Please design the iron of a spring-applied brake's electromagnet. Zero is the housing web it sits on; distances run forwards, angles are seen from the rear.

The web has a centring bore of 72.1 mm, 4 deep, and three M4 screws on a 61 mm circle, first at 45°, that enter 6.5 mm. The rest of the brake leaves 19.6 mm of length. A 21 mm shaft collar turns inside. In front lies a flat steel armature, 72 mm outside and 23 inside, 0.2 mm away when new and 0.4 when worn. Three M3 screws in 6 mm sleeves, on a 63.2 mm circle, first at 30°, enter 5.3 mm from the front.

Six springs, 6 mm outside, 18.9 free, 6.3 N/mm, push the armature away with 234 N in all. The coil with its insulation needs 120 mm² of section and gives 490 ampere-turns hot; its leads leave at the top, near the front. 10,000 a year.

The magnet must overcome 226 N, the springs' push at 0.4 mm, with 490 ampere-turns. Soft iron powder, pressed and sintered, gives the flux path with groove and pockets in one stroke; threads, a ground pole face and blackening follow.

The body is 72 mm outside and 23 mm inside, 1 mm clear of the collar, and 19.3 mm long. The coil groove runs from 34.5 to 53 mm across and is 15 mm deep, 139 mm² in section. The inner pole keeps 519 mm². For 226 N it works at about 0.9 T, and the two gaps then take some 380 ampere-turns, which leaves about 110 for the iron. The 4.3 mm back wall has 466 mm² where it leaves the inner pole, nearly as much.

The spring pockets are 6.4 mm wide and 12.5 deep. With the 0.2 mm gap a spring is 12.7 mm long and gives 6.2 × 6.3 = 39 N. They sit every 60°, and each sleeve stands midway between two of them. A groove 5 mm wide and 2 deep leads the wires out at the top.

The model, in OpenSCAD:

```openscad
// Magnet body. Its pole face lies on z = 0; z runs backwards, to the web at 19.3, and y points up.

$fn = 192;
eps = 0.01;

PITCH = [[2, 0.4], [2.5, 0.45], [3, 0.5], [4, 0.7]];
BRAKE_D = 72;
BRAKE_BORE = 23;
MAGNET_BODY_L = 19.3;
COIL_GROOVE = [34.5, 53];
COIL_DEPTH = 15;
LEAD_GROOVE_W = 5;
LEAD_GROOVE_H = 2;
POCKET_R = 31.2;
POCKET_D = 6.4;
POCKET_H = 12.5;
SPRINGS = 6;
POST_R = 31.6;
POST_ANGLE = 30;
POST_THREAD = 7.5;
FIXING_R = 30.5;
FIXING_ANGLE = 45;
FIXING_THREAD = 7.6;

function pitch(size) = lookup(size, PITCH);

function drill_depth(size, thread) = thread + 1.5 * pitch(size) + 0.1;

module annulus(outside, bore) {
    difference() {
        circle(d = outside);
        circle(d = bore);
    }
}

module polar(r, count, start = 0) {
    for (i = [0 : count - 1])
        rotate(start + i * 360 / count)
            translate([r, 0, 0])
                children();
}

// A threaded hole and its drilled end with its point, down from z = 0.
module tapped_hole(size, thread) {
    d = size - pitch(size);
    depth = drill_depth(size, thread);
    rotate_extrude()
        polygon([
            [0, eps],
            [size / 2, eps],
            [size / 2, -thread],
            [d / 2, -thread],
            [d / 2, -depth],
            [0, -depth - 0.3 * d]
        ]);
}

module lead_groove() {
    translate([-LEAD_GROOVE_W / 2, (COIL_GROOVE[0] + COIL_GROOVE[1]) / 4])
        square([LEAD_GROOVE_W, BRAKE_D / 4]);
}

module body() {
    difference() {
        linear_extrude(MAGNET_BODY_L)
            annulus(BRAKE_D, BRAKE_BORE);

        translate([0, 0, -eps])
            linear_extrude(COIL_DEPTH + eps)
                annulus(COIL_GROOVE[1], COIL_GROOVE[0]);

        translate([0, 0, -eps])
            linear_extrude(LEAD_GROOVE_H + eps)
                lead_groove();

        polar(POCKET_R, SPRINGS)
            translate([0, 0, -eps])
                cylinder(d = POCKET_D, h = POCKET_H + eps);

        rotate([180, 0, 0])
            polar(POST_R, 3, -POST_ANGLE)
                tapped_hole(3, POST_THREAD);

        translate([0, 0, MAGNET_BODY_L])
            polar(FIXING_R, 3, FIXING_ANGLE)
                tapped_hole(4, FIXING_THREAD);
    }
}

body();
```
